- Column that carries a two-armed robot's turning waist above the floor. 200 a year.
- Datum: floor at z = 0, waist axis at x = y = 0, y to the rear.
- Floor plate, centred at y = 92.5: M16 anchors at ±140/±220 and ±220/±140 from that centre; two 12 mm pins at x = ±200, y = -107.5.
- Waist actuator: seats at z = 897; 130 body, hanging 68 below with its sockets; eight M6 on a 158 circle, 30 and 60° to either side of the x axis; one 6 mm dowel at 225°.
- Torso: turns 1 above the column's top, with a radius of 120 there; its zero mark is at the rear, and the column needs one opposite.
- Rear connector panel: 170 x 320, centre y = 202, z = 240, leaning 20° forward; window 138 x 288; twelve M5, from its centre at ±77 across (0, ±76 and ±152 up) and at 0 across (±152 up).
- Rear battery panel: 110 x 86, upright, y = 106, z = 745; window 78 x 54; four M5 at ±47/±35.
- Cables rise inside; an M6 earth point is needed.
- Loads: 1.3 kN down with 10 kg on each arm, 470 N m tilting, 647 N m twisting.
- Foot within 600 x 600, at most 200 ahead of the axis. Indoors, oil mist.

The tilting moment hardly stresses a column this wide. At the 240 neck with a 15 wall, 470 N m / (π x 0.1125² x 0.015) gives about 0.8 MPa. Stiffness and ease of making decide, so I choose cast iron, sand-cast on its side round a single core.

The core leaves through a 300 hole in the sole and the opening at the top. The foot's upper face falls away to both sides as draft.

The front stays upright at 120 ahead of the axis, while the radius grows from 120 at the top to 214 near the foot. That brings the robot close to its work and puts the spread to the sides and the rear. The foot is 500 square and up to 30 thick, stepped down 6 at the corners for the anchors.

A 20 deck takes the actuator's bore and its threads, which are 11 deep. Both panels lie on flats that are milled into the column's round back, up to about 30 deep for the connectors and 19 for the battery; behind them the wall is thickened inward. The earth screw has a bare spot face inside, on the foot.

CAD program (CadQuery, mm):

```python
"""Pedestal."""

import math
import cadquery as cq

WAIST_Z = 897
LEAD = 0.5  # lead-in chamfer
DOWEL_L = 10
PRINT = 24  # how far a cored room runs past its opening
PITCH = {5: 0.8, 6: 1}
MOUNT_SCREW_L = {3: 30, 4: 35, 5: 40, 6: 50}
BOLT_ANGLES = (30, 60, 120, 150, 210, 240, 300, 330)
DOWEL_ANGLE = 135
WAIST_TURN = 90


class Actuator:
    def __init__(self, circle, screw, ring, flange, body):
        self.circle = circle  # screws of the outer ring
        self.screw = screw
        self.ring = ring  # height of the outer ring
        self.flange = flange
        self.body = body

    @property
    def mount_thread(self):
        return MOUNT_SCREW_L[self.screw] - self.ring - self.flange + 2


A40 = Actuator(circle=158, screw=6, ring=30, flange=11, body=130)
MARK_L, MARK_W, MARK_DEEP = 9, 3, 1  # zero marks, a pair across each joint
FOOT, FOOT_Y, FOOT_CORNER, FOOT_T, PAD_STEP, PAD_FROM = 500, 92.5, 122, 30, 6, 236
CAMBER = ((25, 0.35), (60, 1.1), (120, 2.5), (260, 5.7))  # x, and how far the foot's upper face falls there for draft
FOOT_HOLE, FOOT_HOLE_Y = 300, 50
EARTH_SCREW, EARTH_Y, EARTH_Z, EARTH_SPOT = 6, 210, 26, (63, 188)  # the foot's earth screw, and diameter and y of its bare seat
ANCHOR_D, ANCHOR_NEAR, ANCHOR_FAR = 18, 140, 220
LOCATOR_D, LOCATOR_DEEP, LOCATOR_AT = 12, 12, 200
COLUMN_R, COLUMN_WALL, COLUMN_BLEND = 120, 15, 24
COLUMN = ((10, 214), (158, 186), (306, 161), (454, 141), (602, 127), (750, 121), (905, 120))  # z, radius; the front is upright
DECK_T = 20  # under the waist actuator
PANEL_SCREW = 5
PANEL_THREAD = 10
PANEL_LAND = 16
PANEL_ROOM = 4  # milled free above and below a panel


class Panel:
    def __init__(self, y, z, lean, w, h, corner, screws):
        self.y = y
        self.z = z
        self.lean = lean  # from upright
        self.w = w
        self.h = h
        self.corner = corner
        self.screws = screws

    @property
    def plane(self):
        lean = math.radians(self.lean)
        return cq.Plane((0, self.y, self.z), (-1, 0, 0), (0, math.cos(lean), math.sin(lean)))


BASE_PANEL = Panel(202, 240, 20, 170, 320, 10, (*((x, y) for x in (-77, 77) for y in (-152, -76, 0, 76, 152)), (0, -152), (0, 152)))
BATTERY_PANEL = Panel(106, 745, 0, 110, 86, 10, tuple((x, y) for x in (-47, 47) for y in (-35, 35)))
LOW = (True, True, False)


def polar(d, angles):
    """Places on a circle of that diameter."""
    return [(d / 2 * math.cos(math.radians(a)), d / 2 * math.sin(math.radians(a))) for a in angles]


def top(z):
    return cq.Plane((0, 0, z), (1, 0, 0), (0, 0, 1))


def drilled(body, face, spots, d, deep, above=0):
    """Holes that go into a face; they also clear what stands above it."""
    holes = cq.Workplane(face).workplane(offset=above).pushPoints(spots).circle(d / 2).extrude(-deep - above)
    return body.cut(holes)


def tapped(body, face, spots, d, deep):
    """Blind threads, and the core hole under each."""
    body = drilled(body, face, spots, d, deep)
    return drilled(body, face, spots, d - PITCH[d], deep + 2 * PITCH[d])


ANCHORS = [(sx * x, FOOT_Y + sy * y) for x, y in ((ANCHOR_NEAR, ANCHOR_FAR), (ANCHOR_FAR, ANCHOR_NEAR)) for sx in (-1, 1) for sy in (-1, 1)]
PEDESTAL_MARK = cq.Plane((0, COLUMN_R + 2, WAIST_Z - 3 * MARK_DEEP), (0, 1, 0), (0, 0, 1))
LOCATORS = [(side * LOCATOR_AT, FOOT_Y - LOCATOR_AT) for side in (-1, 1)]


def panel_pad(panel, stock, deep):
    """The boss that a panel lies on; its ends are ridged for draft."""
    w, h = panel.w / 2 + 2, panel.h / 2 + 1.5
    pad = (
        cq.Sketch()
        .polygon([(-w, -h), (0, -h - 2), (w, -h), (w, h), (0, h + 2), (-w, h), (-w, -h)])
        .vertices("<X or >X")
        .fillet(panel.corner + 2)
    )
    return cq.Workplane(panel.plane).workplane(offset=stock).placeSketch(pad).extrude(-deep - stock)


def panel_window(panel, deep):
    window = (
        cq.Sketch()
        .rect(panel.w - 2 * PANEL_LAND, panel.h - 2 * PANEL_LAND)
        .vertices()
        .fillet(panel.corner + 2)
    )
    return cq.Workplane(panel.plane).workplane(offset=PRINT + 10).placeSketch(window).extrude(-deep - PRINT - 10)


def panel_seat(body, panel):
    body = body.cut(cq.Workplane(panel.plane).box(400, panel.h + 2 * PANEL_ROOM, 60, centered=LOW))
    return tapped(body, panel.plane, panel.screws, PANEL_SCREW, PANEL_THREAD)


def cambered(low, high):
    points = sorted([(0, high), *((side * x, high - fall) for x, fall in CAMBER for side in (-1, 1))])
    return (
        cq.Workplane("XZ")
        .spline(points)
        .lineTo(points[-1][0], low)
        .lineTo(points[0][0], low)
        .close()
        .extrude(FOOT, both=True)
    )


def column(wall=0):
    rings = [
        cq.Workplane(cq.Plane((0, r - COLUMN_R, z), (0, 1, 0), (0, 0, 1))).circle(r - wall).val()
        for z, r in COLUMN
    ]
    return cq.Workplane(obj=cq.Solid.makeLoft(rings))


def pedestal_skin():
    over_pads = (
        cq.Workplane(origin=(0, FOOT_Y, 0))
        .polarArray(PAD_FROM, 45, 360, 4)
        .box(100, 300, 2 * FOOT_T, centered=(False, True, False))
        .cut(cambered(-PRINT, FOOT_T - PAD_STEP))
    )
    skin = (
        cq.Workplane(origin=(0, FOOT_Y, 0))
        .box(FOOT, FOOT, 2 * FOOT_T, centered=LOW)
        .edges("|Z")
        .fillet(FOOT_CORNER)
        .intersect(cambered(-PRINT, FOOT_T))
        .union(column())
    )
    # where the column meets the foot
    skin = skin.edges(
        cq.selectors.BoxSelector((-230, -140, 1), (230, 320, 2 * FOOT_T), boundingbox=True)
    ).fillet(COLUMN_BLEND)
    return (
        skin.cut(cq.Workplane(top(WAIST_Z)).box(400, 400, 50, centered=LOW))
        .cut(over_pads)
        .union(panel_pad(BASE_PANEL, 0, 30))
        .union(panel_pad(BATTERY_PANEL, 0, 16))
    )


def pedestal_room():
    floor, ceiling = FOOT_T - 3, WAIST_Z - DECK_T
    room = (
        column(COLUMN_WALL)
        .intersect(cq.Workplane(top(floor)).box(1000, 1000, ceiling - floor, centered=LOW))
        .faces("%PLANE")
        .edges()
        .fillet(COLUMN_WALL / 3)
    )
    for panel in (BASE_PANEL, BATTERY_PANEL):
        room = (
            room.cut(panel_pad(panel, 30, 16))
            .cut(cq.Workplane(panel.plane).workplane(offset=-13).box(400, panel.h + 30, 60, centered=LOW))
            .union(panel_window(panel, 30))
        )
    return room.union(
        cq.Workplane(origin=(0, FOOT_HOLE_Y, -PRINT)).cylinder(3 * PRINT, FOOT_HOLE / 2, centered=LOW)
    ).union(cq.Workplane(top(WAIST_Z)).cylinder(2 * PRINT, A40.body / 2 - 3))


pedestal = pedestal_skin().cut(pedestal_room())
pedestal = drilled(pedestal, top(FOOT_T), ANCHORS, ANCHOR_D, FOOT_T)
pedestal = drilled(pedestal, top(0), LOCATORS, LOCATOR_D, 0, above=LOCATOR_DEEP)  # from below

# A bore that centres, with its lead-in.
seat_r = A40.body / 2
seat = (
    cq.Workplane("XZ")
    .polyline([
        (0, WAIST_Z - DECK_T - 1),
        (seat_r, WAIST_Z - DECK_T - 1),
        (seat_r, WAIST_Z - LEAD),
        (seat_r + LEAD, WAIST_Z),
        (0, WAIST_Z),
    ])
    .close()
    .revolve(360, (0, 0, 0), (0, 1, 0))
)
pedestal = pedestal.cut(seat)

# For the screws and the dowel of an actuator's frame.
pedestal = tapped(pedestal, top(WAIST_Z), polar(A40.circle, BOLT_ANGLES), A40.screw, A40.mount_thread)
pedestal = drilled(pedestal, top(WAIST_Z), polar(A40.circle, [DOWEL_ANGLE + WAIST_TURN]), A40.screw, DOWEL_L / 2 + 1)

pedestal = drilled(pedestal, top(EARTH_Z), [(0, EARTH_SPOT[1])], EARTH_SPOT[0], 0, above=4)
pedestal = drilled(pedestal, top(EARTH_Z), [(0, EARTH_Y)], EARTH_SCREW, EARTH_Z)
pedestal = pedestal.cut(cq.Workplane(PEDESTAL_MARK).slot2D(MARK_L, MARK_W).extrude(3 * MARK_DEEP))
pedestal = panel_seat(pedestal, BASE_PANEL)
pedestal = panel_seat(pedestal, BATTERY_PANEL)

result = pedestal
```
